In a hand-held stuffer, this piston pushes minced meat along a plastic barrel whose bore tapers from 48 to 47.8 mm. It must seal over the whole 198 mm stroke at 5.5 bar, which puts 1,000 N on it. The rod behind it is 8 mm in diameter, with an M6 stud 9 mm long, and the user takes the piston off by hand for washing. At the rear end of the stroke it stops against an 18 mm hexagon screw head on the axis, which stands clear of a wider washer; at the front, its face stops on a ring of 44.5 mm inside diameter. It touches food. The yearly number is 50,000.

Sealing in a slightly tapered bore calls for a soft ring, so the piston carries a 42 × 3 mm silicone O-ring. The groove's floor is 42.7 mm in diameter, which squeezes the cord 12% at the wide end of the bore and 15% at the narrow end. The body is 47.3 mm across and clears the barrel by at least 0.25 mm a side.

I mould it in acetal, which slides well and takes washing. The face is closed and 3 mm thick, so no thread meets the meat. Behind it, six 2 mm ribs carry the pressure to a 15 mm hub and keep the sections thin. Slides form the groove.

A closed brass M6 insert, 9 × 12 mm, is moulded into the hub for repeated unscrewing. The hub stands 3 mm behind the 12 mm long rim, so it meets the screw head first. The gate sits in the middle of the face, where its mark can't scratch the bore.

The part in FreeCAD (millimetres):

```python
"""Piston. Its face is closed; the insert in its hub is screwed on the rod by hand, so that it comes off for washing."""

import math

import FreeCAD as App
import Part
from FreeCAD import Vector

DRAFT = 1
CHAMFER, GAP = 0.5, 0.2
BORE = 48
INSERT_D = 9
INSERT_L = 12
PISTON_D, PISTON_L, PISTON_FACE, PISTON_INSIDE = 47.3, 12, 3, 39.5
PISTON_HUB, PISTON_RIBS, PISTON_RIB_T = 15, 6, 2
GROOVE_D = 42.7
GROOVE_W = 4
GROOVE_AT = 3
HUB_END = PISTON_FACE + INSERT_L

ORIGIN = Vector(0, 0, 0)
AXIS = Vector(0, 0, 1)


def polar(center, radius, degrees):
    angle = math.radians(degrees)
    return center + Vector(radius * math.cos(angle), radius * math.sin(angle), 0)


def bottom_edges(shape):
    return [edge for edge in shape.Edges if edge.BoundBox.ZMax < PISTON_L / 2]


def pocket_outline(z, inset):
    """Outline of the pocket between the first two ribs, with round corners, moved inwards by inset."""
    center = Vector(0, 0, z)
    pitch = 360 / PISTON_RIBS
    fillet = PISTON_RIB_T / 2
    outer = PISTON_INSIDE / 2 - fillet
    inner = PISTON_HUB / 2 + fillet
    a_outer = math.degrees(math.asin((PISTON_RIB_T / 2 + fillet) / outer))
    a_inner = math.degrees(math.asin((PISTON_RIB_T / 2 + fillet) / inner))

    # radius and angle of each corner's centre, then the angles its arc starts and ends at
    corners = []
    for radius, angle, start, end in [
        (outer, a_outer, -90, a_outer),
        (outer, pitch - a_outer, pitch - a_outer, pitch + 90),
        (inner, pitch - a_inner, pitch + 90, pitch + 180 - a_inner),
        (inner, a_inner, 180 + a_inner, 270),
    ]:
        corner = polar(center, radius, angle)
        corners.append([polar(corner, fillet - inset, a) for a in (start, (start + end) / 2, end)])
    c1, c2, c3, c4 = corners

    outer_middle = polar(center, PISTON_INSIDE / 2 - inset, pitch / 2)
    inner_middle = polar(center, PISTON_HUB / 2 + inset, pitch / 2)
    return Part.Wire([
        Part.Arc(*c1).toShape(),
        Part.Arc(c1[2], outer_middle, c2[0]).toShape(),
        Part.Arc(*c2).toShape(),
        Part.LineSegment(c2[2], c3[0]).toShape(),
        Part.Arc(*c3).toShape(),
        Part.Arc(c3[2], inner_middle, c4[0]).toShape(),
        Part.Arc(*c4).toShape(),
        Part.LineSegment(c4[2], c1[0]).toShape(),
    ])


groove_slope = (BORE - GROOVE_D) / 2 * math.tan(math.radians(2 * DRAFT))
groove_profile = Part.makePolygon([
    Vector(BORE / 2, 0, GROOVE_AT),
    Vector(BORE / 2, 0, GROOVE_AT + GROOVE_W),
    Vector(GROOVE_D / 2, 0, GROOVE_AT + GROOVE_W - groove_slope),
    Vector(GROOVE_D / 2, 0, GROOVE_AT + groove_slope),
    Vector(BORE / 2, 0, GROOVE_AT),
])
groove = Part.Face(groove_profile).revolve(ORIGIN, AXIS, 360)

pocket_inset = (PISTON_L - PISTON_FACE) * math.tan(math.radians(DRAFT))
pocket = Part.makeLoft(
    [pocket_outline(PISTON_FACE, pocket_inset), pocket_outline(PISTON_L, 0)],
    True,
    True,
)
pocket = pocket.makeFillet(CHAMFER, bottom_edges(pocket))
pockets = [pocket.rotated(ORIGIN, AXIS, i * 360 / PISTON_RIBS) for i in range(PISTON_RIBS)]

hub = Part.makeCone(
    PISTON_HUB / 2 - GAP,
    PISTON_HUB / 2 - CHAMFER,
    HUB_END - PISTON_L,
    Vector(0, 0, PISTON_L),
)

insert_hole = Part.makeCylinder(INSERT_D / 2, INSERT_L, Vector(0, 0, HUB_END - INSERT_L))

result = Part.makeCylinder(PISTON_D / 2, PISTON_L)
result = result.makeChamfer(CHAMFER, bottom_edges(result))
result = result.cut(groove)
for pocket in pockets:
    result = result.cut(pocket)
result = result.fuse(hub).cut(insert_hole).removeSplitter()

Part.show(result)
```
